On top of each rotor of a toy quadcopter, a bright, metal-looking cap keeps two folding blades on their pins. The pins are 3 mm across, stand 4.5 mm either side of the rotor axis, and end in a common plane, the datum; each has a 1.1 mm hole down its middle for fixing. The blade eyes lie just below this plane and must stay loose. In flight each blade lifts against the cap with 0.26 N while the rotor turns at up to 7,000 rpm. Air holes in the body below lie within 6.9 mm of the axis and should be hidden from above. A parent removes the cap with a small screwdriver to change a blade. The yearly need is 400,000.

ABS is the choice because it takes chrome plating well, which gives the metal look on a light moulding.

The cap is a disc 15 mm across, which hides the air holes with 0.6 mm to spare. Its flat underside rests on the two pin ends, so the pins and not the screws' tightness set the play of the blade eyes. The top is a shallow dome, 2.5 mm high in the middle and 1 mm at the rim, with nothing for a hair or thread to catch on but the screw heads.

Two 1.7 mm holes match the pins. The heads sit in 3 mm pockets that leave 1 mm of plastic beneath, ample for 0.26 N a blade, and lie about level with the dome at their centres. A recess under the middle leaves 1.1 mm there. Being the same on both sides of the axis, the cap stays in balance and fits either way round.

The model, in CadQuery:

```python
"""Hub cap. z runs up the rotor axis; the datum, the plane of the pin ends, is at z = CAP_Z, 16.3 mm."""

import cadquery as cq

SMALL_SCREW = dict(d=1.4, length=4, head=2.7, high=1.15, pilot=1.1, clear=1.7, boss=3)
CAP_D = 15
PIN_AT = 4.5
HUB_Z = 13.1
HUB_PLATE = 1.2
EYE_H = 1.7
BLADE_Z = HUB_Z + HUB_PLATE
CAP_Z = BLADE_Z + EYE_H + 0.3
CAP_H = 2.5


cap = (
    cq.Workplane("XZ")
    .moveTo(CAP_D / 2, CAP_Z + 1)
    .lineTo(CAP_D / 2, CAP_Z)
    .lineTo(2.2, CAP_Z)
    .lineTo(1.8, CAP_Z + 1.4)
    .lineTo(0, CAP_Z + 1.4)
    .lineTo(0, CAP_Z + CAP_H)
    .lineTo(1.5, CAP_Z + CAP_H)
    .tangentArcPoint((CAP_D / 2, CAP_Z + 1), relative=False)
    .close()
    .revolve(360, (0, 0), (0, 1))
)
cap = (
    cap.copyWorkplane(cq.Workplane("XY", origin=(0, 0, CAP_Z + CAP_H)))
    .pushPoints([(-PIN_AT, 0), (PIN_AT, 0)])
    .cboreHole(SMALL_SCREW["clear"], SMALL_SCREW["head"] + 0.3, CAP_H - 1)
)

result = cap
```
